A 600 V distribution block needs its rating marked: voltage, current, cable range, strip length and tightening torque. The marking goes on the outside of one side wall, a smooth phenolic face. Measured from the panel, the flat area runs from 0 to 66 mm in depth and is at least 135 mm long, centred on the block.

The wall leans inward by 1 degree toward the front. Another block may stand against its foot, so the marking must stay within the upright plane through that foot. The wall can reach 130 °C near the connector. One person applies the marking by hand as the last step of assembly. We need 20,000 a year.

Five lines of rating text need a fair area but no strength, so this is a self-adhesive polyester film, cut on a steel-rule die. It needs no holes or fasteners in the wall.

At 64 x 44 mm it fits well inside the flat area, with the long side along the block. The corners are rounded to R3, because a square corner is the first to lift.

The film is 0.1 mm thick. Centred 36.5 mm from the panel, its lower edge is 14.5 mm up, where the wall has already leaned in by 14.5 x tan 1° = 0.25 mm. The film therefore stays inside the plane through the wall's foot. Adhesion at 130 °C is to be tested.

The model, in CadQuery:

```python
"""Label."""

import cadquery as cq

LABEL_L, LABEL_W, LABEL_T, LABEL_R = 64, 44, 0.1, 3

result = (
    cq.Workplane("XY")
    .rect(LABEL_W, LABEL_L)
    .extrude(LABEL_T)
    .edges("|Z")
    .fillet(LABEL_R)
)
```
